Cover of a toy quadcopter's battery pack, and also the runner on which the pack slides. Datum: craft centre, z up; the tail, at +y, enters first.

- ABS case below: rim at z = −6.05, 20.8 wide, y −21.4 to 16.8, walls 1.05. To be joined for good, and located while that is done.
- The case's rear wall has a notch 5.1 wide at x = 5. The socket's nose fills it up to z = −6.6; the rest must be closed.
- The case holds a LiPo cell, y −20 to 11.5, with its top at z = −6.65; it needs the 0.6 mm up to the rim to swell. A bulkhead, y 11.85 to 12.9, parts it from the case's rear end, which is empty below the barb.
- Rails: lips at x = ±10.5 with top at z = −6.15, side walls at x = ±11.35, ceiling at z = −4.9.
- A sprung barb comes down from the ceiling to z = −5.8, x −2.7 to 0.3, y 12.8 to 15.1. Its square rear face must hold the pack against a pull toward the nose.
- 60,000 a year.

It welds to an ABS case, so it is ABS too, moulded as a flat plate in a simple two-part tool.

At 1.05 mm thick it fills the rails' 1.25 mm height with 0.1 mm of play above and below. Its 22.4 mm width puts an edge 0.8 mm beyond the case on each side, which rests 0.7 mm deep on the lips. The tail is bevelled above and below, so it finds the rails by itself.

The barb drops into a slot that ends at y = 15.3, leaving the pack 0.2 mm of play when pulled. The slot goes right through, which keeps the tool simple.

A pilot at the tail, 0.5 mm deep, sets the lid inside the case's walls before welding. A tab 4.9 mm wide closes the notch over the socket, and its 0.1 mm of play on each side holds the tail sideways.

The nose has no pilots. Two like the tail's would reach 0.65 mm over the cell's end and stop only 0.1 mm above it, so a cell that swells by 0.6 mm would be pressed 0.5 mm deep by their edges. Instead, the welding nest sets the lid's nose flush with the case's front and central on its width.

A lid that met the case's rim flat on flat would give an ultrasonic weld nowhere to start. So a ridge 0.25 mm high and 0.5 mm wide runs on its underside, along the middle of the rim and broken only at the tab. Until the ridge melts, the lid stands on it, with the pilot and the tab 0.25 mm deep in the case.

CAD program (build123d, mm):

```python
"""Battery lid. Its long edges stand proud of the case and run in the lower body's rails; their ends are bevelled at the tail, which enters first."""

import math
from build123d import *

BELLY_Z = -4.9
CATCH_Y, CATCH_X, CATCH_H, CATCH_LEAD, CATCH_PLAY = 15.1, (-2.7, 0.3), 0.9, 25, 0.2  # the barb: its square face, sides, height, lead-in, and its play in the lid
PACK_W = 20.8
PACK_FRONT = -21.4
PACK_REAR = 16.8
PACK_TOP = BELLY_Z - 0.1
PACK_WALL = 1.05
LID_W = 22.4
LID_Z = PACK_TOP - PACK_WALL
RIDGE_W, RIDGE_H, RIDGE_DRAFT = 0.5, 0.25, 40  # the ridge that the ultrasonic weld starts from; its flanks leave a narrow flat at the edge
POLE_X = 5
POLE_Z = -7.7
NOSE_W = 5
NOSE_H = 2.2


def tan(angle):
    return math.tan(math.radians(angle))


def outline(corners, radius=0.0, inset=0.0):
    """A sketch through the corners, drawn in by inset and then rounded."""
    area = sum(a[0] * b[1] - a[1] * b[0] for a, b in zip(corners, [*corners[1:], corners[0]]))
    with BuildSketch() as sketch:
        Polygon(*(corners if area > 0 else corners[::-1]), align=None)
        if inset:
            offset(amount=-inset, kind=Kind.INTERSECTION)
        if radius:
            fillet(sketch.vertices(), radius)
    return sketch.sketch


def block(x0, x1, y0, y1, z0, z1):
    return Solid.make_box(abs(x1 - x0), abs(y1 - y0), abs(z1 - z0), Plane((min(x0, x1), min(y0, y1), min(z0, z1))))


def prism(sketch, z0, z1, draft=0.0):
    """The sketch drawn from z0 to z1, narrowing by the draft."""
    with BuildPart() as solid:
        extrude(sketch, amount=abs(z1 - z0), taper=draft)
        if solid.part.center().Z * (z1 - z0) < 0:
            mirror(about=Plane.XY, mode=Mode.REPLACE)
    return Pos(0, 0, z0) * solid.part


def oblong(width, depth, radius=0.0, at=(0, 0)):
    x, y = at
    return outline([(x - width / 2, y - depth / 2), (x + width / 2, y - depth / 2), (x + width / 2, y + depth / 2), (x - width / 2, y + depth / 2)], radius)


def across(plane, corners, half, radius=0.0):
    """A profile in the plane, drawn by half to each side of it."""
    with BuildPart() as solid:
        extrude(plane * outline(corners, radius), amount=half, both=True)
    return solid.part


def rail_bar(corners, x0, x1):
    """A profile in y and z, drawn from x0 to x1 on both sides of the battery."""
    return [Pos(way * (x0 + x1) / 2, 0) * across(Plane.YZ, corners, (x1 - x0) / 2) for way in (1, -1)]


def catch_barb():
    """The barb's corners in y and z: a lead-in toward the nose, and a square face that holds the battery home."""
    tip = BELLY_Z - CATCH_H
    return [(CATCH_Y - 0.4 - CATCH_H / tan(CATCH_LEAD), BELLY_Z), (CATCH_Y - 0.4, tip), (CATCH_Y, tip), (CATCH_Y, BELLY_Z)]


def pack_plan(inset=0.0, width=PACK_W):
    return oblong(width - 2 * inset, PACK_REAR - PACK_FRONT - 2 * inset, max(1.2 - inset, 0.3), (0, (PACK_FRONT + PACK_REAR) / 2))


bevel, run = 0.3, 1.2
with BuildPart() as lid:
    add(prism(pack_plan(width=LID_W), LID_Z, PACK_TOP))
    add(across(Plane.YZ, [(PACK_REAR - run / 2, PACK_TOP), (PACK_REAR, PACK_TOP - bevel), (PACK_REAR, PACK_TOP)], LID_W), mode=Mode.SUBTRACT)
    add(rail_bar([(PACK_REAR - 2 * run, LID_Z), (PACK_REAR, LID_Z + 1.5 * bevel), (PACK_REAR, LID_Z)], PACK_W / 2, LID_W), mode=Mode.SUBTRACT)
    # a pilot that sets its tail on the case for welding, and a tab that shuts the notch over the socket; the nest sets the nose, where a pilot would press on a swollen cell
    x = PACK_W / 2 - PACK_WALL - 1.4
    with Locations((-x, PACK_REAR - PACK_WALL - 0.55)):
        add(block(-1.2, 1.2, -0.45, 0.45, LID_Z - 0.5, LID_Z))
    add(block(POLE_X - NOSE_W / 2 + 0.05, POLE_X + NOSE_W / 2 - 0.05, PACK_REAR - PACK_WALL, PACK_REAR, POLE_Z + NOSE_H / 2 + 0.05, LID_Z))
    # the weld's ridge, along the middle of the case's rim; the tab interrupts it
    ridge_in = (PACK_WALL + RIDGE_W) / 2 - RIDGE_H * tan(RIDGE_DRAFT)
    add(prism(pack_plan((PACK_WALL - RIDGE_W) / 2), LID_Z, LID_Z - RIDGE_H, RIDGE_DRAFT) - prism(pack_plan(ridge_in), LID_Z - RIDGE_H, LID_Z, RIDGE_DRAFT))
    # the slot for the catch opens into an empty room, which the bulkhead parts from the cell
    add(block(CATCH_X[0] - CATCH_PLAY - 0.1, CATCH_X[1] + CATCH_PLAY + 0.1, catch_barb()[0][0] - CATCH_PLAY, CATCH_Y + CATCH_PLAY, LID_Z, PACK_TOP), mode=Mode.SUBTRACT)

result = lid.part
```
